When the front half of the rower is carried off and set down on a step or trolley, its underside needs something to rest on, or the plastic covers take the weight. Design that rest.

It sits under a steel beam with a flat underside. Two M4 threads, 27 mm apart along the beam, are its only fixing points. The covers' lower edge lies 19 mm below the beam's face, and the rest comes out through an opening there of 58 mm along the beam by 32 mm across. It has to reach at least 5 mm below the covers.

Allow for the whole machine's weight, 600 N, on this one piece, and for rough floors. Yearly need: 4,000.

The rest must stand well over 24 mm tall, grip the floor and not mark it. I choose a solid rubber block, pressed in a shut mould, 30 mm high. It ends 11 mm below the covers, which leaves room for the rubber to squash.

The base is 58 x 32 mm with 7 mm corners. Its sides lean in by 3 degrees, so it comes out of the mould easily and is already about 1 mm smaller on each side where it passes the opening. The end has a 2 mm radius. Roughly 1,100 mm² stays flat there, so 600 N presses with about 0.55 MPa.

Two holes at 27 mm pitch take M4 screws. They are 4.5 mm wide through the first 3 mm, then 10 mm and widening, so the heads clamp a thin floor of rubber and sit 27 mm deep, far from the ground.

CAD program (FreeCAD, mm):

```python
"""Beam pad, drawn upside down: z = 0 is the beam's face, +Z points down to the floor, X runs along the beam."""

import math

import FreeCAD as App
import Part
from FreeCAD import Vector

CLEAR = {3: 3.4, 4: 4.5, 5: 5.5, 6: 6.6, 8: 9}  # clearance holes, ISO 273
PAD_PITCH = 27
BEAM_PAD_H = 30

height = BEAM_PAD_H


def rounded_rect(length, width, radius, z):
    """Wire of a rectangle with rounded corners, centred on the Z axis."""
    x = length / 2 - radius
    y = width / 2 - radius
    centres = [(x, y), (-x, y), (-x, -y), (x, -y)]
    arcs = [
        Part.makeCircle(radius, Vector(cx, cy, z), Vector(0, 0, 1), 90 * i, 90 * (i + 1))
        for i, (cx, cy) in enumerate(centres)
    ]
    edges = []
    for i, arc in enumerate(arcs):
        following = arcs[(i + 1) % 4]
        edges.append(arc)
        edges.append(Part.makeLine(arc.Vertexes[-1].Point, following.Vertexes[0].Point))
    return Part.Wire(edges)


inset = height * math.tan(math.radians(3))
pad = Part.makeLoft(
    [
        rounded_rect(58, 32, 7, 0),
        rounded_rect(58 - 2 * inset, 32 - 2 * inset, 7 - inset, height),
    ],
    True,
    True,
)
top_edges = [e for e in pad.Edges if all(v.Z > height - 0.01 for v in e.Vertexes)]
pad = pad.makeFillet(2, top_edges)

head_r = 10 / 2
head_r_top = head_r + (height - 3) * math.tan(math.radians(1))

holes = []
for x in (-PAD_PITCH / 2, PAD_PITCH / 2):
    holes.append(Part.makeCylinder(CLEAR[4] / 2, height, Vector(x, 0, 0)))
    holes.append(Part.makeCone(head_r, head_r_top, height - 3, Vector(x, 0, 3)))

result = pad
for hole in holes:
    result = result.cut(hole)

Part.show(result)
```
